Shaft for a servo motor, 6,000 a year. Distances are from the mounting face, positive toward the driven end.

- Driven end: 28 k6, tip at 62, for hubs 35 wide against a stop at 3.5; key 8 x 7 x 32; M10 centre thread.
- Seal sleeve, bore 30: 3.5 to -9.5. Front bearing, bore 30: -9.5 to -25.5.
- Front balancing ring, bore 34.91: -47 to -52.
- Laminated core, bore 34.06, with a tab 4.94 wide reaching in to 14.8 from the axis: -52 to -167. Rear ring, bore 33.91: to -172.
- Rear bearing, bore 20, held both ways: -187 to -201.
- Resolver rotor, bore 17, with a 3 x 3 x 10 key: -204.2 to -230.2, then an M16 x 1.5 nut, 8 thick.

Loads: 56 N m peak, and 650 N sideways at 31.

Parts come on from both ends, so the diameters fall away from one collar of 38 mm. The front bearing stops on its front, the front balancing ring on its back. That ring's seat is 35 mm, so the ring passes freely over the 34 mm core seat.

The key is the weak place. Counted as a 24 mm round, the section sees 21 MPa in torsion from 56 N m, and 13 MPa in bending from 650 N at 27 mm. Plain C45 is ample, unhardened, as the seal runs on a sleeve.

The shaft is turned from bar, its keyways are milled, and all seats but the front balancing ring's are ground between centres. Reliefs 2 mm wide and 0.3 mm deep let the wheel run out at the shoulders. The core's keyway runs out past the rear end of its seat, so that the tabs slide in from there. A 26 mm neck gives the rear bearing its shoulder, and a circlip groove holds its other side. The last 18 mm of the driven end is eased to 27.7 mm, so hubs start easily. From there a lead 0.6 mm long, at 14 degrees, takes them up to the 28 mm seat, as a sharp step of 0.15 mm at 44 can score a hub's bore. The resolver's seat would end just as sharp at -228.2, where the rotor comes on, so it has a 0.3 mm chamfer there.

The part in CadQuery (millimetres):

```python
"""Shaft. z = 0 lies in the mounting face."""

import math
import cadquery as cq

FRONT_L = 49
STACK_L = 121
STACK_Z = -FRONT_L - STACK_L / 2
REAR_Z = -FRONT_L - STACK_L
LEAD_IN = 0.5
PITCH = {3: 0.5, 4: 0.7, 5: 0.8, 10: 1.5, 16: 1.5}  # coarse, but for the M16
SPIGOT_H = 3.5
REAR_SEAT = 17
REAR_SHOULDER = 3.2
SHEET = 0.5  # with its coating. Every stack is built to height under load, within 0.25, by adding or leaving out sheets: the counts are nominal
END_SHEETS = 6  # the stator's, at each end, beyond the rotor's core
SHEETS = round(STACK_L / SHEET) - 2 * END_SHEETS
ACTIVE_L = SHEETS * SHEET
CORE_SEAT_D = 34
CORE_KEY_W = 5
CORE_KEY_DEPTH = 2.5
RING_T = 5
CORE_FRONT = STACK_Z + ACTIVE_L / 2
CORE_REAR = STACK_Z - ACTIVE_L / 2
FRONT_BEARING = (30, 62, 16)  # 6206, floats
REAR_BEARING = (20, 47, 14)  # 6204, locates
SLEEVE = (30, 35, 13)
SEAT_PLAY = 0.02  # of the resolver rotor on its seat
SEAT_PRESS = 0.01  # k5, the rear journal
SLEEVE_PRESS = 0.012  # the middle of m5, the front journal, whose fit alone holds the sleeve
FRONT_BEARING_Z = SPIGOT_H - SLEEVE[2] - FRONT_BEARING[2]
REAR_BEARING_Z = REAR_Z - REAR_SEAT - REAR_BEARING[2]
RESOLVER_L = 26
RESOLVER_BORE = 17
RESOLVER_Z = REAR_BEARING_Z - REAR_SHOULDER
SHAFT_D = 28
HUB_PRESS = 0.008  # the middle of k6
SHAFT_TIP = 62
SHAFT_STEP = 44
HUB_LEAD = 0.6  # length of the slope from the nose up to the hub's seat, at 14 degrees
SHAFT_NOSE_D = 27.7
KEY = (32, 8, 7)
KEY_END = 36
KEY_DEPTH = 4
CENTRE_THREAD = (10, 22, 13)  # size, depth, countersink
SHAFT_COLLAR_D = 38
RING_SEAT_D = 35  # the front balancing ring passes freely over the core's seat
SHAFT_NECK_D = 26
SHAFT_THREAD = 16
SHAFT_TAIL = -241
THREAD_RELIEF = (3, 13.7)  # width, diameter
RELIEF_W = 2  # for the grinding wheel
RELIEF_DEPTH = 0.3
RESOLVER_KEY = (10, 3, 3)  # DIN 6885 A
RESOLVER_KEY_DEPTH = 1.8
CLIP_GROOVE = (19, 1.3)  # DIN 471 20 x 1.2
TAIL_CENTRE = (2.5, 5.3, 6)  # DIN 332 A: pilot, countersink, depth


def lean(depth, angle):
    return depth * math.tan(math.radians(angle))


def revolved(points):
    """A closed half section of (radius, z), revolved about the z axis."""
    return cq.Workplane("XZ").polyline(points).close().revolve(360, (0, 0, 0), (0, 1, 0))


def tube(bore, outside, z0, z1):
    a, b = bore / 2, outside / 2
    return revolved([(a, z0), (b, z0), (b, z1), (a, z1)])


def drill_depth(size, thread):
    """Full diameter of a blind tap drill: 2.5 pitches beyond the thread."""
    return thread + 2.5 * PITCH[size]


def blind_hole(d, depth, drill=None, drill_to=None, mouth=0.3):
    """A hole from z = 0 down with a chamfered mouth, and the drill's further way and 140 degree point."""
    drill, drill_to = drill or d, drill_to or depth
    steps = [(d / 2, -depth), (drill / 2, -depth)] if drill != d else []
    return revolved([(0, 1), (d / 2 + mouth, 1), (d / 2 + mouth, 0), (d / 2, -mouth), *steps, (drill / 2, -drill_to), (0, -drill_to - lean(drill / 2, 20))])


CORE_SEAT_END = CORE_REAR - RING_T - 2
SHAFT_SHOULDER = CORE_FRONT + RING_T
RING_SEAT_END = CORE_FRONT + 0.3  # the core bears on the ring, not on this step
REAR_SHOULDER_Z = REAR_BEARING_Z + REAR_BEARING[2]
RESOLVER_END = RESOLVER_Z - RESOLVER_L
THREAD_FROM = RESOLVER_END - 1
RESOLVER_SEAT_END = THREAD_FROM + THREAD_RELIEF[0]
SHAFT_STEPS = [(SHAFT_NOSE_D, SHAFT_TIP, SHAFT_STEP), (SHAFT_D + HUB_PRESS, SHAFT_STEP, SPIGOT_H),
               (FRONT_BEARING[0] + SLEEVE_PRESS, SPIGOT_H, FRONT_BEARING_Z), (SHAFT_COLLAR_D, FRONT_BEARING_Z, SHAFT_SHOULDER),
               (RING_SEAT_D, SHAFT_SHOULDER, RING_SEAT_END), (CORE_SEAT_D, RING_SEAT_END, CORE_SEAT_END), (SHAFT_NECK_D, CORE_SEAT_END, REAR_SHOULDER_Z),
               (REAR_BEARING[0] + SEAT_PRESS, REAR_SHOULDER_Z, RESOLVER_Z), (RESOLVER_BORE - SEAT_PLAY, RESOLVER_Z, RESOLVER_SEAT_END),
               (SHAFT_THREAD, RESOLVER_SEAT_END, SHAFT_TAIL)]
SHAFT_GROOVES = [(SHAFT_D - 2 * RELIEF_DEPTH, SPIGOT_H + RELIEF_W, RELIEF_W), (FRONT_BEARING[0] - 2 * RELIEF_DEPTH, FRONT_BEARING_Z + RELIEF_W, RELIEF_W),
                 (CORE_SEAT_D - 2 * RELIEF_DEPTH, RING_SEAT_END, RELIEF_W), (REAR_BEARING[0] - 2 * RELIEF_DEPTH, REAR_SHOULDER_Z, RELIEF_W),
                 (CLIP_GROOVE[0], REAR_BEARING_Z, CLIP_GROOVE[1]), (RESOLVER_BORE - 2 * RELIEF_DEPTH, RESOLVER_Z, RELIEF_W),
                 (THREAD_RELIEF[1], RESOLVER_SEAT_END, THREAD_RELIEF[0])]
KEYWAYS = [(KEY_END, KEY_END - KEY[0], KEY[1], SHAFT_D / 2 - KEY_DEPTH),
           (CORE_FRONT + CORE_KEY_W / 2 + 0.5, CORE_SEAT_END - CORE_KEY_W, CORE_KEY_W, CORE_SEAT_D / 2 - CORE_KEY_DEPTH),
           (RESOLVER_Z - (RESOLVER_L - RESOLVER_KEY[0]) / 2, RESOLVER_Z - (RESOLVER_L + RESOLVER_KEY[0]) / 2, RESOLVER_KEY[1], RESOLVER_BORE / 2 - RESOLVER_KEY_DEPTH)]


def shaft_contour():
    """(radius, z) from the tip to the tail, with a chamfer on each step, and a slimmer lead up to the hub's seat."""
    points = []
    for k, (d, front, rear) in enumerate(SHAFT_STEPS):
        r = d / 2
        before = SHAFT_STEPS[k - 1][0] if k else 0
        after = SHAFT_STEPS[k + 1][0] if k + 1 < len(SHAFT_STEPS) else 0
        edge = 0.3 if rear in (RING_SEAT_END, RESOLVER_Z, RESOLVER_SEAT_END) else 1 if rear == SHAFT_TAIL else LEAD_IN
        points += [(r - LEAD_IN, front), (r, front - LEAD_IN)] if d - before > 1 else [(r, front - HUB_LEAD * (front == SHAFT_STEP))]
        points += [(r, rear + edge), (r - edge, rear)] if d > after else [(r, rear)]
    return points


size, thread, sink = CENTRE_THREAD
pilot, cone, depth = TAIL_CENTRE

shaft = revolved([(0, SHAFT_TIP), *shaft_contour(), (0, SHAFT_TAIL)])
for floor, front, width in SHAFT_GROOVES:
    shaft = shaft.cut(tube(floor, SHAFT_COLLAR_D, front - width, front))

shaft = (
    shaft
    .cut(blind_hole(size, thread, size - PITCH[size], drill_depth(size, thread) + 2).translate((0, 0, SHAFT_TIP)))
    .cut(revolved([(0, SHAFT_TIP), (sink / 2, SHAFT_TIP), (0, SHAFT_TIP - lean(sink / 2, 60))]))
    .cut(blind_hole(pilot, depth).rotate((0, 0, 0), (1, 0, 0), 180).translate((0, 0, SHAFT_TAIL)))
    .cut(revolved([(0, SHAFT_TAIL), (cone / 2, SHAFT_TAIL), (0, SHAFT_TAIL + lean(cone / 2, 60))]))
)

for front, rear, width, floor in KEYWAYS:
    keyway = cq.Workplane("ZX", origin=(0, floor, (front + rear) / 2)).slot2D(front - rear, width).extrude(width)
    shaft = shaft.cut(keyway)

result = shaft
```
